Driven by a module 0.7, 20° wheel set at the centre distance for 28 teeth, this gear turns a label printer's feed roller both ways with up to 0.1 N m. Measured outward from the end of the flat on its steel shaft, the wheel's face runs from -1.15 to 5.35 mm; the shaft is 4.9 mm in diameter, its flat lies 1.62 mm from the axis and runs 5.5 mm to the shaft's end, and a groove centred at 4.3 mm has a floor 4.3 mm in diameter and 0.4 mm wide between 45° flanks. Free play on the shaft may not exceed 2°, the gear must go on and come off by hand with 60 N at most and no loose fastener, it runs without grease, and 100,000 are needed a year.

Acetal runs dry and can be moulded with its own fastening. The teeth are 5 mm wide, 21 mm over the tips, and thinned 0.1 mm for backlash. At 10.2 N they see about 8 MPa.

The D-bore is 4.06 mm across for a shaft of 4.07 mm, a light push fit with no free play as drawn. Some gears at the loose end of tolerance will exceed 2°, and some at the tight end 60 N. Slack of 0.032 mm across the D already gives 2°. So each gear must be tried on the thinnest and the thickest shaft that tolerance allows, and scrapped if it turns more than 2° on the first or needs more than 60 N on the second.

Opposite the flat, slots free a tongue 1.6 mm wide and 0.8 mm thick. Its barb sits 3.3 mm above the root and bends it 0.3 mm on the way to the groove: 1.5 × 0.8 × 0.3 / 3.3² = 3.3% strain, for a moment only. Flanks at 45° let it cam out again.

Rim and web are about 2 mm thick and the hub's round wall 2.3 mm, so they cool at much the same rate; only beside the flat is the hub thicker. The recesses are drafted 3°. The hub stands 1 mm proud of the outer face, which gives the tongue length.

CAD program (CadQuery, mm):

```python
"""Gear.

Z runs outward from the inner face of the teeth, which lies 0.5 mm inboard of the end of the shaft's flat.
"""

import cadquery as cq
from math import acos, cos, pi, radians, sin, sqrt, tan

MODULE, TEETH, PRESSURE_ANGLE = 0.7, 28, 20
BACKLASH, ROOT_FILLET = 0.1, 0.25
GEAR_D = MODULE * (TEETH + 2)
GEAR_W, TIP_FILLET = 5, 0.1
RECESS_D, HUB_D, HUB_SINK = 14, 9.5, 0.5
WEB, WEB_FILLET, RECESS_DRAFT = 2, 0.5, 3
HUB_TOP = GEAR_W + 1  # the hub stands out of the outer face
BORE_FLAT_Y, LEAD_IN = 1.6, 0.2  # the bore's flat carries the torque
TONGUE_W, TONGUE_T, TONGUE_ROOT, TONGUE_GAP, TONGUE_FILLET = 1.6, 0.8, 1.5, 1, 0.3
BARB_Z, BARB_H, BARB_LAND, BARB_ARC = 4.8, 0.3, 0.3, 32
BORE = 5
DRAFT = 0.75
RUNNING_PLAY = 0.1
GEAR_PLAY = 0.02
JOURNAL_D = BORE - RUNNING_PLAY
GEAR_BORE = JOURNAL_D + GEAR_PLAY
GROOVE_D = JOURNAL_D - 2 * BARB_H


def flank_point(r):
    """The point at radius r on the involute flank of a tooth that points along X."""
    pitch_r, pressure = MODULE * TEETH / 2, radians(PRESSURE_ANGLE)
    roll = acos(min(1, pitch_r * cos(pressure) / r))
    angle = (pi * MODULE / 2 - BACKLASH) / (2 * pitch_r) + tan(pressure) - pressure - tan(roll) + roll
    return r * cos(angle), r * sin(angle)


tip_r = GEAR_D / 2
root_r = tip_r - 2.25 * MODULE
flank = cq.Edge.makeSpline(
    [cq.Vector(*flank_point(tip_r - k * MODULE / 3)) for k in reversed(range(8))]
)


def flank_fillet(r, fillet):
    """Where a fillet to the circle of radius r leaves the flank, its middle and its end.

    The fillet is positive outside the tooth and negative inside it.
    """
    low, high = 0, 1
    for _ in range(40):
        d = (low + high) / 2
        point, tangent = flank.positionAt(d), flank.tangentAt(d)
        centre = point + cq.Vector(-tangent.y, tangent.x) * fillet
        if centre.Length < r + fillet:
            low = d
        else:
            high = d
    end = centre * (r / centre.Length)
    middle = centre + ((point + end) * 0.5 - centre).normalized() * abs(fillet)
    return d, middle, end


def place(point, tooth, side):
    """The point on the given tooth, on its left (1) or right (-1) side."""
    angle = 2 * pi * tooth / TEETH
    x, y = point.x, side * point.y
    return x * cos(angle) - y * sin(angle), x * sin(angle) + y * cos(angle)


root_d, root_mid, root_end = flank_fillet(root_r, ROOT_FILLET)
tip_d, tip_mid, tip_end = flank_fillet(tip_r, -TIP_FILLET)
flank_points = [flank.positionAt(root_d + (tip_d - root_d) * k / 8) for k in range(9)]
outline = cq.Workplane("XY").moveTo(*place(root_end, 0, -1))
for i in range(TEETH):
    outline = (
        outline.threePointArc(place(root_mid, i, -1), place(flank_points[0], i, -1))
        .spline([place(p, i, -1) for p in flank_points[1:]], includeCurrent=True)
        .threePointArc(place(tip_mid, i, -1), place(tip_end, i, -1))
        .threePointArc(place(cq.Vector(tip_r, 0), i, 1), place(tip_end, i, 1))
        .threePointArc(place(tip_mid, i, 1), place(flank_points[-1], i, 1))
        .spline([place(p, i, 1) for p in reversed(flank_points[:-1])], includeCurrent=True)
        .threePointArc(place(root_mid, i, 1), place(root_end, i, 1))
        .threePointArc(place(cq.Vector(root_r, 0), i + 0.5, 1), place(root_end, i + 1, -1))
    )
gear = outline.close().extrude(GEAR_W)

# a recess in each face leaves the web in the middle
depth = (GEAR_W - WEB) / 2
slope = depth * tan(radians(RECESS_DRAFT))
recess = (
    cq.Workplane("XZ")
    .polyline([
        (HUB_D / 2, 0),
        (RECESS_D / 2, 0),
        (RECESS_D / 2 - slope, depth),
        (HUB_D / 2 + slope, depth),
    ])
    .close()
    .revolve(360, (0, 0, 0), (0, 1, 0))
    .faces(">Z")
    .edges()
    .fillet(WEB_FILLET)
)
gear = gear.cut(recess).cut(recess.mirror("XY").translate((0, 0, GEAR_W)))
gear = gear.cut(cq.Workplane("XY").circle((HUB_D + RECESS_D) / 4).extrude(HUB_SINK, both=True))
gear = gear.union(
    cq.Workplane("XY", origin=(0, 0, GEAR_W))
    .circle(HUB_D / 2)
    .extrude(HUB_TOP - GEAR_W, taper=RECESS_DRAFT)
)

# D-shaped bore
flat_x = sqrt((GEAR_BORE / 2) ** 2 - BORE_FLAT_Y**2)
gear = gear.cut(
    cq.Workplane("XY")
    .moveTo(-flat_x, BORE_FLAT_Y)
    .threePointArc((0, -GEAR_BORE / 2), (flat_x, BORE_FLAT_Y))
    .close()
    .extrude(HUB_TOP)
)
gear = gear.edges(
    cq.selectors.BoxSelector((-3, -3, HUB_SINK - 0.1), (3, 3, HUB_SINK + 0.1), boundingbox=True)
).chamfer(LEAD_IN)

# opposite the flat, a blind slot frees the tongue; above the web it opens into the recess
back = GEAR_BORE / 2 + TONGUE_T


def slot_outline(z, reach, inset):
    """The slot's outline at height z, drawn in by the inset."""
    corner_x, corner_r = TONGUE_W / 2, TONGUE_GAP - inset
    inner_x, outer_x = corner_x + inset, corner_x + corner_r
    end_y = -TONGUE_GAP + sqrt(corner_r**2 - inset**2)
    middle = (acos(inset / corner_r)) / 2
    arc_x, arc_y = corner_x + corner_r * cos(middle), -TONGUE_GAP + corner_r * sin(middle)
    return (
        cq.Workplane("XY", origin=(0, 0, z))
        .moveTo(outer_x, -TONGUE_GAP)
        .lineTo(outer_x, TONGUE_GAP - reach)
        .tangentArcPoint((corner_x, inset - reach), relative=False)
        .lineTo(-corner_x, inset - reach)
        .tangentArcPoint((-outer_x, TONGUE_GAP - reach), relative=False)
        .lineTo(-outer_x, -TONGUE_GAP)
        .threePointArc((-arc_x, arc_y), (-inner_x, end_y))
        .lineTo(-inner_x, -back - inset)
        .lineTo(inner_x, -back - inset)
        .lineTo(inner_x, end_y)
        .threePointArc((arc_x, arc_y), (outer_x, -TONGUE_GAP))
        .close()
        .val()
    )


for reach, floor in ((back + TONGUE_GAP, TONGUE_ROOT), ((HUB_D + RECESS_D) / 4, (GEAR_W + WEB) / 2)):
    inset = (HUB_TOP - floor) * tan(radians(DRAFT))
    slot = cq.Workplane(
        obj=cq.Solid.makeLoft([slot_outline(HUB_TOP, reach, 0), slot_outline(floor, reach, inset)])
    )
    gear = gear.cut(slot.faces("<Z").edges().fillet(TONGUE_FILLET))

# the tongue's barb, ramped both ways
ramp = (GEAR_BORE + TONGUE_T - GROOVE_D) / 2
barb = (
    cq.Workplane("XZ")
    .polyline([
        (GROOVE_D / 2, BARB_Z - BARB_LAND / 2),
        (GROOVE_D / 2 + ramp, BARB_Z - BARB_LAND / 2 - ramp),
        (GROOVE_D / 2 + ramp, BARB_Z + BARB_LAND / 2 + ramp),
        (GROOVE_D / 2, BARB_Z + BARB_LAND / 2),
    ])
    .close()
    .revolve(BARB_ARC, (0, 0, 0), (0, 1, 0))
    .rotate((0, 0, 0), (0, 0, 1), -90 - BARB_ARC / 2)
)

result = gear.union(barb)
```
